- Job: carry the front of both track frames of a 285 kg tracked robot from its hull.
- Datum: the robot's middle plane.
- The hull's tub has 2 mm steel side walls, with outer faces 178 mm either side of the datum. The part is fixed to both.
- Each track frame's inner face stands 226 mm from the datum. One M16 bolt per side comes through the frame and reaches 23 mm past that face.
- Worst load: the whole loaded weight, 2,800 N, upward on one track, 278 mm from the datum.
- Room inside the tub: 75 mm fore and aft, between a bulkhead and the battery tray.
- Salt slush outside the walls.
- 200 a year.

The load acts 100 mm outside the tub's wall, so the part must carry 280 N m there. Two separate stubs would put that moment into 2 mm sheet. One tube through both walls carries it across, and loads the walls only in their own plane.

I saw it from thick-walled S235 tube, 30 mm outside and 14 inside, 452 long, so that its ends meet both frames. At the wall the bending stress is 280 N m / 2,525 mm³ = 111 MPa, under half of yield. A 25 mm tube with the same bore would reach 202 MPa.

The 14 mm bore is also the core size for M16, so both ends are tapped without drilling. The threads are 28 deep for the bolt's 23. S235 welds readily to the walls, and powder coat protects it from salt.

CAD program (build123d, mm):

```python
"""Outrigger. Thick-walled tube, tapped M16 at both ends."""

from build123d import *

LEAD_IN = 0.5
OUTRIGGER_D = 30
OUTRIGGER_BORE = 14
OUTRIGGER_TAP = 28
TRACK_X = 278
FRAME_U, FRAME_T = 46, 6
FRAME_OUT = FRAME_U + FRAME_T


def spin(points, on=Plane.XY, mode=Mode.ADD):
    """Revolves an outline of (radius, z) about the plane's normal; a third number rounds that corner."""
    revolve(Plane(on.origin, on.x_dir, -on.y_dir) * outline(points), Axis(on.origin, on.z_dir), mode=mode)


def bore(z, *steps, edge=LEAD_IN):
    """A stepped bore of (diameter, length) from z upward, with a lead-in at both mouths."""
    points = []
    for d, length in steps:
        points += [(d / 2, z), (d / 2, z + length)]
        z += length
    (r0, z0), (r1, z1) = points[0], points[-1]
    spin([(0, z0), (r0 + edge, z0), (r0, z0 + edge), *points[1:-1], (r1, z1 - edge), (r1 + edge, z1), (0, z1)], mode=Mode.SUBTRACT)


def outline(points, radius=0):
    """A closed polygon as a face; a third number in a point rounds that corner, radius all others."""
    turn = sum(a[0] * b[1] - a[1] * b[0] for a, b in zip(points, [*points[1:], points[0]]))
    face = Face(Wire.make_polygon([p[:2] for p in (points if turn > 0 else points[::-1])]))
    for p in points:
        if r := p[2] if len(p) > 2 else radius:
            face = face.fillet_2d(r, [face.vertices().sort_by_distance((*p[:2], 0))[0]])
    return face


half = TRACK_X - FRAME_OUT
with BuildPart() as part:
    Cylinder(OUTRIGGER_D / 2, 2 * half)
    bore(-half, (16, OUTRIGGER_TAP), (OUTRIGGER_BORE, 2 * (half - OUTRIGGER_TAP)), (16, OUTRIGGER_TAP))

result = part.part
```
